- Closes a curved slot in the side wall of a pool cleaner from inside, so that the pump draws no unfiltered water through it. Suction is about 0.4 kPa with clean filters.
- Datum: the centre of the slot's arc, and the wall's flat inner face.
- The slot lies on a 200 mm radius and spans 32°; with its notches it is 14.4 mm wide.
- A slider runs along the whole slot. On the inside it shows a 20 mm washer and a screw head that stands 5.3 mm off the wall. A 14 mm pin head also moves in, to 4.2 mm off the wall.
- Two bosses for 3.5 mm thread-forming screws: radius 182.5 mm, 9° to either side of the slot's middle.
- Chlorinated water; mostly out of the sun.
- 80,000 a year.

The slider must move freely behind the wall, so a flat plate won't do. This is a shallow curved trough with a 2 mm wall, moulded in ABS.

Inside it is 5.8 mm deep, which leaves 0.5 mm over the screw head. At the mouth it is 21.6 mm wide, 0.8 mm more than the washer on each side. Its ends follow the slot's 32° with the same half width, so the washer clears at both ends of travel.

The suction is too weak to need a gasket: the rim simply lies on the wall. Two ears, 2.5 mm thick with 3.9 mm holes, reach inward to the bosses at 182.5 mm radius. The trough's sides lean 1° to leave the mould. Its outer edge is rounded by 3 mm, and the inside corners by 1 mm.

CAD program (build123d, mm):

```python
"""Slot cover. Shuts the curved slot from inside, so that the pump draws nothing through it. The origin is on the axis of the slot's arc, and +X runs through the slot's middle. The wall's inner face is at Z = 156 (TUB_Y), and the cover stands off it toward -Z."""

from build123d import *

WALL = 2.5
SMALL_CLEAR_D = 3.9
SLOT_R = 200
LATCH_STEP = 7
SLIDE_RANGE = (-15, 10)
SLOT_COVER_H = 7.8
SLOT_EAR_R = 182.5
SLOT_EAR_ANGLE = 9
TUB_Y = 156


def corners(part, where=lambda at: True, inside=True):
    """The sharp inside edges of a part, or its outside ones, whose middle lies where asked."""
    sides, found = {}, []
    for face in part.faces():
        for edge in face.edges():
            sides.setdefault(edge, []).append((face, edge))
    for edge, pair in sides.items():
        if len(pair) == 2 and where(at := edge @ 0.5):
            first, second = (face.normal_at(at) for face, _ in pair)
            if first.cross(second).dot(pair[0][1] % 0.5) * (-1 if inside else 1) > 0.3:
                found.append(edge)
    return found


def level(value, *levels):
    return any(abs(value - each) < 0.01 for each in levels)


SLOT_RUN = (SLIDE_RANGE[0], SLIDE_RANGE[1] + LATCH_STEP)

half = (SLOT_RUN[1] - SLOT_RUN[0]) / 2
with BuildLine() as middle:
    CenterArc((0, 0), SLOT_R, -half, 2 * half)
with BuildPart() as cover:
    with BuildSketch(Plane.XY.offset(TUB_Y - WALL)):
        with PolarLocations(SLOT_EAR_R, 2, -SLOT_EAR_ANGLE, 4 * SLOT_EAR_ANGLE):
            SlotCenterPoint((4, 0), (0, 0), 9)
            Circle(SMALL_CLEAR_D / 2, mode=Mode.SUBTRACT)
    extrude(amount=WALL)
    for wall, mode in ((0, Mode.ADD), (2, Mode.SUBTRACT)):
        with BuildSketch(Plane.XY.offset(TUB_Y)):
            SlotArc(middle.edge(), 25.6 - 2 * wall)
        extrude(amount=wall - SLOT_COVER_H, taper=1, mode=mode)
    fillet(corners(cover.part, lambda at: level(at.Z, TUB_Y - SLOT_COVER_H), inside=False), 3)
    fillet(corners(cover.part, lambda at: at.Z < TUB_Y - WALL + 0.1), 1)

result = cover.part
```
